Upper body of a tracked pool robot, 20,000 a year, in sun and chlorine. Datum: floor midway between axles; x right, y rearward, z up, mm.
- Chassis side walls: outside x ±153, inside ±150.3 at their tops, z 170.3. Screw towers end at z 144 at (±136, -110), (±142.5, 150); side-wall holes at y -172, z 152. A bulkhead crosses the chassis in front of the basket: top z 162.35, rear face there y -128.2.
- Tracks start at x ±156, radius 90 about y ±150, z 90.
- Brushes: diameter 97, axis y -197, z 48, x ±131; open to front and floor.
- Basket drops in: 228 wide, y -122 to -1. Its hood, 266 wide and from y -137 rearward, lands on the deck at z 166.
- Strainer behind it, 247 wide at z 166, 191 at z 226, leaning back 1 in 3 from y 13 at z 166.
- Pump outlet: bore 78 at y 102; its seal needs a seat at z 223.
- Outlet cap at z 232, screws (±74, 62), (±52, 138); two tabs 6 x 1.6, reaching 2.6 down, at (±91, 35.8).
- Sensor faces 29.7 x 16.7 at (±110, -217, 125); a screw from below through each sensor's ear, top z 136, at (±110, -194).
- Control panel 220 x 22, underside z 155, y -159 to -137; screws from below at (±88, -148).
- Probes, 8 mm holes, (±122, -176, 148).
- A handle for a whole hand, 320 N forward. Pump suction inside, 0.05 bar.

The part joins everything on top and faces the sun, so it is one ASA moulding with a 3.5 mm skin. Its sprue sits under the outlet cap, out of sight.

The nose has a radius of 84 mm about the front axle, 6 mm inside the tracks, so the tracks meet a wall before the shell does. The sides stay open, because the chassis walls close them; the skin lies 0.2 mm above their tops. Suction would draw those walls inward, so ribs 2.2 mm thick and 6 mm deep stand just inside them, with a leaning face that leads the walls in. A third rib does the same behind the bulkhead.

The handle is an opening of about 168 x 32 mm with its upper edge rounded to 3 mm. Its lower rim, at z 130, lies just where the fingers hook under and carry the load, and on a wall only 2.8 mm thick a square rim would cut into them. Both its edges are therefore rounded to 1.2 mm, which leaves a flat of 0.4 mm between them. The mould parts where the inner round meets the wall, so no flash may stand there. The handle's 320 N would bend the narrow deck beside the basket, so a boss on two slanting webs reaches each side-wall hole near the nose and takes a screw there. The other screws enter posts from below, which leaves no heads on top.

CAD program (CadQuery, mm):

```python
"""Shell."""

import math
import cadquery as cq

SIDES = (-1, 1)
WALL, SKIN, COVE, DRAFT, DEEP_DRAFT, SHUT_OFF = 3, 3.5, 2, 1, 0.55, 3
PILOT = {2.9: 2.4, 3.5: 2.9, 4.2: 3.5}  # core holes for ISO 7049 tapping screws
CLEAR = {2.9: 3.3, 3.5: 3.9, 4.2: 4.6}
AXLE_Y, AXLE_Z = 150, 90
SHELL_X, NOSE_R, DECK_R = 155, 84, 76
DECK_Z, FLOOR_Z = AXLE_Z + DECK_R, AXLE_Z - DECK_R
DECK_X, SHOULDER_SLOPE = 135, 35
BROW_Y, BROW_R, BROW_ANGLE = -165, 55, 30
MOUTH_X, MOUTH_Z, CHEEK_Y = 139, 88, -189
HANDLE_W, HANDLE_Y, HANDLE_Z = 168, (-204, -172), 130
WINDOW_X, WINDOW_Y, WINDOW_Z, WINDOW_W, WINDOW_H = 110, -217, 125, 30, 17
HANDLE_BLEND, HANDLE_RIM, WINDOW_BLEND = 3, 1.2, 1.5  # the handle's upper edge, both edges of its lower rim, and the windows
STRIP = [(100, -159), (110, -137)]  # front and rear corner
STRIP_Z, STRIP_SCREW_X, STRIP_Y = 155, 88, -148
WELL_X, WELL_Y, WELL_REAR_X, WELL_STEP_Y, WELL_CORNER = 115.1, -124, 124, -18, 4
FACE_Y, FACE_LEAN = 13, 1 / 3  # the tower's face at the deck, and its lean
TOWER_Z = 232
GRILLE_TOP_Z = 226.5
GRILLE_TOP_X = 96
GRILLE_LAP = 1.5
CAP_TAB_X, CAP_TAB = 91, (6, 1.6, 2.6)
SENSOR_SCREW_Y, SENSOR_EAR_Z = -194, 136
PROBE_X, PROBE_Y, PROBE_Z = 122, -176, 148
FRONT_SCREW, REAR_SCREW, SHELL_SCREW_Z = (136, -110), (142.5, AXLE_Y), 144  # the rear screws' towers back the driven axles
SHELL_SCREWS = [(s * x, y, SHELL_SCREW_Z) for s in SIDES for x, y in (FRONT_SCREW, REAR_SCREW)]
NOSE_SCREW, NOSE_BOSS_D, NOSE_WEB_L, NOSE_WEB_ANGLE = (-172, 152), 8.6, 26, 35  # a screw through each side wall, at this y and z, takes the handle's load into the chassis
STAY_T, STAY_H, STAY_LEAD, STAY_PLAY = 2.2, 6, 1, 0.2  # ribs under the shell hold the tops of the chassis' walls against the suction
SIDE_STAY_Y, FRONT_STAY_L = (-122, 140), 200
CAP_SCREWS = [(s * x, y, TOWER_Z) for s in SIDES for x, y in ((74, 62), (52, 138))]
TOWER_ROWS = [(140, 147, 112, 205, 5), (TOWER_Z, 100, 90, 172, 62)]
SIDE_X = 153
SIDE_T = 4.2
BULKHEAD_Y = -129
BULKHEAD_T = 4.4
PUMP_Y = 102
DUCT_D = 78
COLLAR_Z = 223


def lean(height, angle=DRAFT):
    return abs(height) * math.tan(math.radians(angle))


def level(points, z):
    return [(p[0], p[1], z) for p in points]


def turned(angle):
    return cq.Location((0, 0, 0), (0, 0, 1), angle)


def side(s, x, y, z):
    """A place on the left (-1) or right (1), with its Z pointing outward and its Y up."""
    return cq.Location(cq.Plane((s * x, y, z), (0, s, 0), (s, 0, 0)))


def facing(way, x, y, z):
    """A place with its Z pointing forward (-1) or rearward (1) and its Y up."""
    return cq.Location(cq.Plane((x, y, z), (-way, 0, 0), (0, way, 0)))


def placed(shape, at, h=1):
    """Copies of a shape at points or places; a negative h turns them to grow downward."""
    turn = cq.Location((0, 0, 0), (1, 0, 0), 0 if h > 0 else 180)
    places = [p if isinstance(p, cq.Location) else cq.Location(p) for p in at]
    return cq.Workplane().newObject([shape.moved(p * turn) for p in places])


def boss(at, d, h, draft=DRAFT):
    """Round, d at its root and drawn in by the draft; a negative h grows downward."""
    if draft:
        shape = cq.Solid.makeCone(d / 2, d / 2 - lean(h, draft), abs(h))
    else:
        shape = cq.Solid.makeCylinder(d / 2, abs(h))
    return placed(shape, at, h)


def bore(at, d, h, draft=0):
    return boss(at, d, h, draft)


def pilot(at, screw, h):
    """The core hole for a tapping screw, from its mouth."""
    return bore(at, PILOT[screw], h, DEEP_DRAFT)


def post(at, d, hole, h, draft=DRAFT):
    """A tube, d at its root and drawn in by the draft; the hole has its size at the thinner end."""
    root, end = (hole / 2 - lean(h, DEEP_DRAFT) * (way * draft > 0) for way in (1, -1))
    section = [(root, 0), (d / 2, 0), (d / 2 - lean(h, draft), h), (end, h)]
    tube = cq.Workplane("XZ").polyline(section).close().revolve(360, (0, 0, 0), (0, 1, 0))
    return placed(tube.val(), at)


def pad(at, w, l, h, r=0, draft=DRAFT):
    """Oblong, w by l at its root with corners r, and drawn in by the draft."""
    if draft < 0 and not r:  # widens with sharp corners
        end_w, end_l = w - 2 * lean(h, draft), l - 2 * lean(h, draft)
        block = cq.Workplane().rect(w, l).workplane(offset=abs(h)).rect(end_w, end_l).loft(ruled=True)
    else:
        plan = cq.Sketch().rect(w, l)
        if r:
            plan = plan.vertices().fillet(r)
        block = cq.Workplane().placeSketch(plan).extrude(abs(h), taper=draft)
    return placed(block.val(), at, h)


def outline(points, r=0):
    """A closed polygon, with corners r."""
    plan = cq.Sketch().polygon([*points, points[0]])
    return plan.vertices().fillet(r) if r else plan


def mirrored(half):
    return [*half, *[(-x, *rest) for x, *rest in reversed(half)]]


def curve(controls):
    """A clamped, uniform cubic B-spline, drawn through its knots."""
    spans = len(controls) - 3
    knots = [0] * 3 + list(range(spans + 1)) + [spans] * 3

    def knot_point(t):
        first = min(t, spans - 1)
        points = controls[first:first + 4]
        for step in (1, 2, 3):
            for j in range(3, step - 1, -1):
                i = first + j
                part = (t - knots[i]) / (knots[i + 4 - step] - knots[i])
                points[j] = points[j - 1] * (1 - part) + points[j] * part
        return points[3]

    return cq.Edge.makeSpline(
        [knot_point(t) for t in range(spans + 1)],
        tangents=[(controls[1] - controls[0]) * 3, (controls[-1] - controls[-2]) * 3],
        parameters=[float(t) for t in range(spans + 1)],
        scale=False,
    )


def lofted(rows):
    """A body through two U-shaped contours, each given by its control points."""
    wires = []
    for row in rows:
        wires.append(cq.Wire.assembleEdges([curve(row), cq.Edge.makeLine(row[-1], row[0])]))
    return cq.Workplane(obj=cq.Solid.makeLoft(wires, True))


def sculpted(halves, inset):
    """A smooth body through two U-shaped contours, each given by the right half of its control polygon, less inset all over."""
    net = [[cq.Vector(*p) for p in mirrored(half)] for half in halves]
    rows = []
    for i, row in enumerate(net):
        rows.append([])
        middle_y = sum(q.y for q in row) / len(row)
        for j, p in enumerate(row):
            along = cq.Vector(0, 0, 0)
            if j < len(row) - 1:
                along = along + (row[j + 1] - p).normalized()
            if j:
                along = along + (p - row[j - 1]).normalized()
            up = (net[1][j] - net[0][j]).normalized()
            normal = along.cross(up).normalized()
            if i == 1 or abs(normal.z) > 0.5:
                outward = cq.Vector(p.x, 0, 200)
            else:
                outward = cq.Vector(p.x, p.y - middle_y, 0)
            normal = normal * math.copysign(1, normal.dot(outward))
            normal = cq.Vector(normal.x, normal.y, 0) * (1 / (1 - normal.z**2))
            rows[-1].append(p - normal * inset)
    return lofted(rows)


def face_y(z):
    return FACE_Y + (z - DECK_Z) * FACE_LEAN


def behind_face(back=0):
    """The space behind the tower's leaning face."""
    plane = cq.Plane((0, FACE_Y + back, DECK_Z), (1, 0, 0), (0, 1, -FACE_LEAN))
    return cq.Workplane(plane).rect(1000, 1000).extrude(500)


def tower_contour(z, face, flank, rear, corner):
    flank_y = rear - 10 - corner
    side_x = lambda t: face + (flank - face) * t
    return [(face + 1, -8, z), (side_x(0.3), 0.3 * flank_y + 20, z), (flank + 1, flank_y - 8, z), (flank - 0.12 * corner, flank_y + 0.55 * corner, z),
            (flank - 0.6 * corner, rear - 8 + 0.06 * corner, z), (0.2 * flank, rear + 1, z)]


def hull(inset=0, half_width=SHELL_X):
    """The shell's outer body: rounded about both axles, with the deck sunk between the shoulders and the tower on it."""
    tower = sculpted([tower_contour(*row) for row in TOWER_ROWS], inset).intersect(behind_face(inset))
    if inset:
        tower = tower.cut(cq.Workplane(origin=(0, 0, TOWER_Z - inset)).rect(1000, 1000).extrude(100))
        tower = tower.faces(">Z").edges().fillet(COVE)
    body = (
        cq.Workplane("YZ", origin=(-half_width, 0, AXLE_Z))
        .slot2D(2 * (AXLE_Y + NOSE_R - inset), 2 * (NOSE_R - inset))
        .extrude(2 * half_width)
    )
    foot, rise = DECK_X + lean(inset, SHOULDER_SLOPE / 2), 20
    dip = (
        outline(mirrored([(foot, DECK_Z - inset), (foot + rise / lean(1, SHOULDER_SLOPE), DECK_Z - inset + rise)]))
        .vertices("<Y")
        .fillet(10 + inset)
    )
    rear = cq.Workplane("XZ", origin=(0, AXLE_Y, 0)).placeSketch(dip)
    front = cq.Workplane("XZ", origin=(0, BROW_Y, 0)).placeSketch(dip)
    brow_z = DECK_Z - BROW_R
    return (
        body.cut(rear.extrude(AXLE_Y - BROW_Y))
        .cut(rear.revolve(120, (0, AXLE_Z, 0), (-1, AXLE_Z, 0)))
        .cut(front.revolve(BROW_ANGLE, (0, brow_z, 0), (1, brow_z, 0)))
        .cut(front.extrude(40).rotate((0, BROW_Y, brow_z), (1, BROW_Y, brow_z), BROW_ANGLE))
        .union(tower)
    )


WINDOWS = [facing(-1, s * WINDOW_X, WINDOW_Y, WINDOW_Z) for s in SIDES]
SENSOR_SCREWS = [(s * WINDOW_X, SENSOR_SCREW_Y, SENSOR_EAR_Z) for s in SIDES]
STRIP_SCREWS = [(s * STRIP_SCREW_X, STRIP_Y, STRIP_Z) for s in SIDES]
PROBES = [(s * PROBE_X, PROBE_Y, PROBE_Z) for s in SIDES]
CAP_TABS = [(s * CAP_TAB_X, face_y(TOWER_Z) + CAP_TAB[1] / 2, TOWER_Z) for s in SIDES]
PUMP = [(0, PUMP_Y, 0)]


def handle_plan(grow):
    return (
        cq.Sketch()
        .push([(0, sum(HANDLE_Y) / 2)])
        .rect(HANDLE_W + 2 * grow, HANDLE_Y[1] - HANDLE_Y[0] + 2 * grow)
        .reset()
        .vertices(">Y")
        .fillet(24 + grow)
        .reset()
        .vertices("<Y")
        .fillet(5 + grow)
        .reset()
    )


def strip_plan(grow):
    (front_x, front_y), (rear_x, rear_y) = STRIP
    return outline(mirrored([(front_x + 0.64 * grow, front_y - grow), (rear_x + 1.55 * grow, rear_y + grow)]), 3.2 + grow)


def flared(plan, grow, z, h, draft=DRAFT):
    """A plan raised by h, widening by the draft."""
    top = plan(grow + lean(h, draft)).moved(cq.Location((0, 0, h)))
    return cq.Workplane(origin=(0, 0, z)).placeSketch(plan(grow), top).loft(ruled=True)


def gate_relief():  # room behind the control strip for its gate's vestige
    return pad([(0, STRIP[1][1], STRIP_Z - WALL)], 8, 2.4, WALL + 2.4, 0, SHUT_OFF)


def mouth_x(z):
    return MOUTH_X + (MOUTH_Z - z) * lean(1, DEEP_DRAFT)


def grille_plan(gap, bottom):
    return outline(mirrored([(WELL_REAR_X - gap, bottom), (WELL_REAR_X - gap, DECK_Z), (GRILLE_TOP_X - gap, GRILLE_TOP_Z - gap)]))


def stays(at, length):
    """Ribs under the skin, each with its X looking at a wall's top edge, which its leaning face leads in"""
    back = -STAY_PLAY - STAY_T
    section = [(-STAY_PLAY, 0), (back, 0), (back + lean(STAY_H), -STAY_H), (-STAY_PLAY - STAY_LEAD, -STAY_H)]
    rib = cq.Workplane("XZ", origin=(0, length / 2, 0)).polyline(section).close().extrude(length)
    return placed(rib.val(), at)


def nose_bosses():
    """Each hangs on two slanting webs and lies against a side wall of the chassis, with a lead-in below"""
    (y, z), top = NOSE_SCREW, AXLE_Z + NOSE_R
    root, reach, low = side(1, mouth_x(top), y, z), SIDE_X - MOUTH_X, z - NOSE_BOSS_D / 2 - 1
    seat = lambda height, back=0: (side_wall_x(height) - 0.04 - back, height)
    webs = [root * turned(t * NOSE_WEB_ANGLE) * cq.Location((0, NOSE_WEB_L / 2, 0)) for t in SIDES]
    ends = [(mouth_x(top), top), (mouth_x(low), low), seat(low, 1.5 * STAY_LEAD), seat(low + 3), seat(top)]
    return (
        boss([root], NOSE_BOSS_D, reach)
        .union(pad(webs, STAY_T, NOSE_WEB_L, reach, 0, DEEP_DRAFT))
        .intersect(cq.Workplane("XZ", origin=(0, 2 * AXLE_Y, 0)).polyline(ends).close().extrude(4 * AXLE_Y))
        .cut(pilot([side(1, side_wall_x(top), y, z)], 4.2, -reach))
        .mirror("YZ", union=True)
    )


def make_shell():
    shoulder = AXLE_Z + NOSE_R - SKIN
    side_stays = [cq.Location((s * side_wall_x(shoulder), sum(SIDE_STAY_Y) / 2, shoulder)) * turned(90 - 90 * s) for s in SIDES]
    front_stay = cq.Location((0, bulkhead_y(BULKHEAD_TOP, 1), DECK_Z - SKIN)) * turned(-90)
    room = (
        hull(SKIN, SHELL_X + 5)
        .cut(flared(handle_plan, 2.4, HANDLE_Z, 45))
        .cut(flared(strip_plan, 2.4, STRIP_Z - WALL, 20))
        .cut(pad([(s * WINDOW_X, WINDOW_Y - 12.7, WINDOW_Z - 16.4) for s in SIDES], 47, 30, 45, 0, -DEEP_DRAFT))
        .cut(post(SHELL_SCREWS, 8.6, PILOT[4.2], 32, -DRAFT))
        .cut(post(SENSOR_SCREWS, 6.4, PILOT[2.9], 26, -DRAFT))
        .cut(post(PROBES, 12, 8, 22, -DRAFT))
        .cut(boss(level(PUMP, COLLAR_Z), DUCT_D + 5, 10, -DRAFT))
        .cut(stays(side_stays, SIDE_STAY_Y[1] - SIDE_STAY_Y[0]))
        .cut(stays([front_stay], FRONT_STAY_L))
        .cut(nose_bosses())
    )

    handle_edge = cq.selectors.BoxSelector(
        (-HANDLE_W / 2 - 5, HANDLE_Y[0] - 5, HANDLE_Z + 10),
        (HANDLE_W / 2 + 5, HANDLE_Y[1] + 5, DECK_Z + 5),
        boundingbox=True,
    )
    window_edges = cq.selectors.BoxSelector(
        (-WINDOW_X - WINDOW_W, WINDOW_Y - 20, WINDOW_Z - WINDOW_H),
        (WINDOW_X + WINDOW_W, WINDOW_Y - 1, WINDOW_Z + WINDOW_H),
        boundingbox=True,
    )
    shell = hull().cut(flared(handle_plan, -0.4, HANDLE_Z - 1, 45))
    shell = shell.edges(handle_edge).fillet(HANDLE_BLEND)
    shell = shell.cut(pad(WINDOWS, WINDOW_W + 7, WINDOW_H + 6, 20, 3.5, -10))
    shell = shell.edges(window_edges).fillet(WINDOW_BLEND)
    shell = shell.cut(room)

    flange = (
        cq.Sketch()
        .circle(NOSE_R - 1)
        .circle(DECK_R, mode="s")
        .push([(0, MOUTH_Z - AXLE_Z - 8 + 50)])
        .rect(200, 100, mode="s")
        .reset()
    )
    for s in SIDES:  # the cheeks' return flanges
        shell = shell.union(
            cq.Workplane("YZ", origin=(s * (MOUTH_X + 0.6) - 2.4, -AXLE_Y, AXLE_Z)).placeSketch(flange).extrude(4.8)
        )

    tip = (CHEEK_Y + AXLE_Y, -math.sqrt(NOSE_R**2 - (CHEEK_Y + AXLE_Y) ** 2))
    underside = [(-AXLE_Y, AXLE_Z), (-AXLE_Y + 1.3 * tip[0], AXLE_Z + 1.3 * tip[1]), (260, -10), (260, AXLE_Z)]
    mouth = outline(mirrored([(mouth_x(-10), -10), (MOUTH_X, MOUTH_Z)]), 6)
    shell = (
        shell.cut(cq.Workplane("YZ", origin=(-200, 0, 0)).polyline(underside).close().extrude(400))
        .cut(cq.Workplane("XZ", origin=(0, -AXLE_Y, 0)).placeSketch(mouth).extrude(100))
        .cut(flared(strip_plan, 0, STRIP_Z, 20))
        .cut(gate_relief())
        .cut(bore(STRIP_SCREWS, CLEAR[2.9], -WALL))
        .cut(pad([(0, STRIP_Y, STRIP_Z)], 160, 14, -WALL, 4, 0))  # the panel's sockets
    )

    well = [(WELL_X, WELL_Y), (WELL_X, WELL_STEP_Y), (WELL_REAR_X, WELL_STEP_Y), (WELL_REAR_X, FACE_Y + 8)]
    opening = outline(mirrored(well)).vertices("<Y").fillet(WELL_CORNER)
    shell = shell.cut(cq.Workplane(origin=(0, 0, DECK_Z - 6)).placeSketch(opening).extrude(6))

    # the opening in the tower's face
    grille = cq.Workplane("XZ").placeSketch(grille_plan(0.3 + GRILLE_LAP, DECK_Z - 6)).extrude(-60)
    shell = (
        shell.cut(grille.cut(behind_face(SKIN + 1)))
        .cut(pad([(x, y - 1, z) for x, y, z in CAP_TABS], CAP_TAB[0] + 0.3, CAP_TAB[1] + 2.3, -CAP_TAB[2] - 0.1))
        .cut(bore(level(PUMP, COLLAR_Z), DUCT_D, 12, -DRAFT))
        .cut(bore(CAP_SCREWS, CLEAR[3.5], -SKIN))
        .cut(pad(WINDOWS, WINDOW_W, WINDOW_H, -4, 2, 0))
    )
    rim = cq.selectors.BoxSelector((-1, HANDLE_Y[0], HANDLE_Z - 0.1), (1, HANDLE_Y[1], HANDLE_Z + 0.1))
    return shell.faces(rim).edges().fillet(HANDLE_RIM)  # the fingers hook under here


def side_wall_x(z):
    """The inner face of the chassis' side wall."""
    return SIDE_X - SIDE_T + lean(z - FLOOR_Z, DEEP_DRAFT)


def bulkhead_y(z, way):
    return BULKHEAD_Y + way * (BULKHEAD_T / 2 - lean(z - FLOOR_Z, DEEP_DRAFT))


BULKHEAD_TOP = DECK_Z - SKIN - 0.15

result = make_shell()
```
